- A plate for an owner's name on top of a brass telescope barrel, 39 mm across.
- Datum: the plate's centre. The front sleeve begins 29 mm ahead and the mount's side plates end 58 mm behind.
- Held by two M2 × 3 cheese head screws with 3.8 mm heads, in tapped holes 64° either side of the top, level with the datum.
- It must lie close to the barrel all round, with no corner to catch a sleeve or cloth.
- No load beyond handling and polishing.
- Indoors; it should stand out from the brass.
- 600 a year, in batches.

Copper stands out against brass and is soft enough to roll to a tight curve. The blank is laser cut from 0.5 mm sheet with its holes, then rolled to the barrel's 19.5 mm radius and polished. No form tool is needed.

An oval has no corners to catch. Its long axis runs round the barrel, because the screws lie 128° apart: 52 mm measured along the curve puts each screw about 4 mm from the tip, so the 3.8 mm head sits wholly on the plate. Along the barrel it is 25 mm wide, well clear of the sleeve and the side plates. The holes are 2.2 mm, which gives the M2 screws a little room if the rolling is slightly off.

CAD program (CadQuery, mm):

```python
"""Nameplate. An oval, rolled to the barrel.

The origin is on the barrel's axis, straight below the plate's centre. X points up and Z forward along the barrel.
"""

from math import cos, radians, sin, tan
import cadquery as cq

SMALL_HOLE = 2.2
BARREL_D = 39
NAME_T = 0.5
NAME_W = 25
NAME_ARC = 52
NAME_SCREW_ANGLE = 64
NAME_OVAL = [(NAME_ARC / 2 * cos(radians(a)), NAME_W / 2 * sin(radians(a))) for a in range(0, 360, 15)]


r = BARREL_D / 2
oval = [(x / (r + NAME_T / 2), z) for x, z in NAME_OVAL]
parameters = list(range(len(oval) + 1))
inner, outer = r / 8, r + 2 * NAME_T

plate = (
    cq.Workplane("YZ", origin=(inner, 0, 0))
    .spline([(inner * tan(turn), z) for turn, z in oval], periodic=True, parameters=parameters, makeWire=True)
    .workplane(offset=outer - inner)
    .spline([(outer * tan(turn), z) for turn, z in oval], periodic=True, parameters=parameters, makeWire=True)
    .loft(ruled=True)
)

# The seam of the ring is turned away from the plate.
ring = (
    cq.Workplane("XY", origin=(0, 0, -NAME_W))
    .circle(r + NAME_T)
    .circle(r)
    .extrude(2 * NAME_W)
    .rotate((0, 0, 0), (0, 0, 1), 180)
)
plate = plate.intersect(ring)

screw_hole = cq.Workplane("YZ", origin=(r - 2 * NAME_T, 0, 0)).circle(SMALL_HOLE / 2).extrude(4 * NAME_T)
for side in (-1, 1):
    plate = plate.cut(screw_hole.rotate((0, 0, 0), (0, 0, 1), side * NAME_SCREW_ANGLE))

result = plate
```
